- One washer for two jobs, both on shaft ends with an M8 thread.
- Job one: keep a helical pinion on its 22 mm shaft. The washer lies in a recess 32 mm across and 9.5 mm deep, and the screw head must not stick out. The shaft ends 0.5 mm short of the recess floor. Axial pull: up to 1.2 kN.
- Job two: close a slipping hub on a 16 mm axle. It backs a spring 21 mm across that pushes with 51 N, in a bore of 23 mm. Free room there: 32 mm across.
- Light oil, wood dust.
- Four per machine, 240 a year.

A standard M8 washer is 16 mm across and would drop on to the 22 mm shaft end without touching the pinion. This one is 30 mm: it goes into the 32 mm recess, bears on a 4 mm ring of pinion, and also covers the 23 mm bore of the hub.

It is laser cut from 3 mm S235 with a 9 mm hole, then zinc plated. With a 4.4 mm button head it takes 7.4 mm of the 9.5 mm recess.

Bending sets the limit. Between the head's rim (radius 7) and the pinion (mean radius 13), 1.2 kN gives 1,200 × 6 / π = 2,300 N·mm. Over 31.5 mm³ that is 73 MPa. By the same sum the washer yields at about 3.9 kN, so the screw is tightened below that and relies on a locking patch.

The part in build123d (millimetres):

```python
"""End washer."""

import math
from dataclasses import dataclass
from build123d import *

END_WASHER_D, END_WASHER_T = 30, 3
CLEARANCE = {3: 3.4, 4: 4.5, 5: 5.5, 6: 6.6, 8: 9, 10: 11}  # ISO 273 medium
COUNTERBORE = {3: 6.5, 4: 8, 5: 10, 6: 11}
TOP = (0, 0, 1)
ON = (Align.CENTER, Align.CENTER, Align.MIN)


def frame(origin, z, x=None):
    return Plane(origin=origin, x_dir=x, z_dir=z).location


@dataclass
class Holes:
    """A row of like holes. Each spot lies in the mouth, its z pointing out of the metal."""

    spots: list
    d: float
    depth: float
    pitch: float = 0  # tapped
    blind: bool = False
    sink: tuple = (0, 0)  # counterbore: diameter, depth
    reamed: bool = False

    @property
    def drill_d(self):
        return self.d - 0.25 if self.reamed else math.ceil(round(10 * (self.d - self.pitch), 3)) / 10

    @property
    def drill_depth(self):
        return self.depth + self.blind * (0.5 if self.reamed else 3 * self.pitch)


def spots(face, *points):
    return [frame(point, face) for point in points]


def clear(m, where, depth, sunk=0):
    return Holes(where, CLEARANCE[m], depth, sink=(COUNTERBORE[m], sunk) if sunk else (0, 0))


END_WASHER_HOLE = clear(8, spots(TOP, (0, 0, END_WASHER_T)), END_WASHER_T)


def hole_cutter(row):
    """One hole of a row: counterbore, bore, and for a blind one the tap drill with its point."""
    r, core, (sink_d, sunk) = row.d / 2, row.drill_d / 2, row.sink
    outline = [(0, 0), *([(sink_d / 2, 0), (sink_d / 2, -sunk)] if sunk else []), (r, -sunk), (r, -row.depth)]
    if row.drill_depth > row.depth:
        outline += [(core, -row.depth), (core, -row.drill_depth)]
    return turned(*outline, (0, -row.drill_depth - row.blind * 0.6 * core))


def drill(*rows):
    for row in rows:
        cutter = hole_cutter(row)
        with Locations(*row.spots):
            add(cutter, mode=Mode.SUBTRACT)


def turned(*outline):
    """A body of revolution about z from (radius, z) points."""
    with BuildPart() as body:
        with BuildSketch(Plane.XZ):
            Polygon(*outline, align=None)
        revolve(axis=Axis.Z)
    return body.part


def disc(d, z0, z1, mode=Mode.ADD):
    with Locations((0, 0, z0)):
        Cylinder(d / 2, z1 - z0, align=ON, mode=mode)


with BuildPart() as washer:
    disc(END_WASHER_D, 0, END_WASHER_T)
    drill(END_WASHER_HOLE)

result = washer.part
```
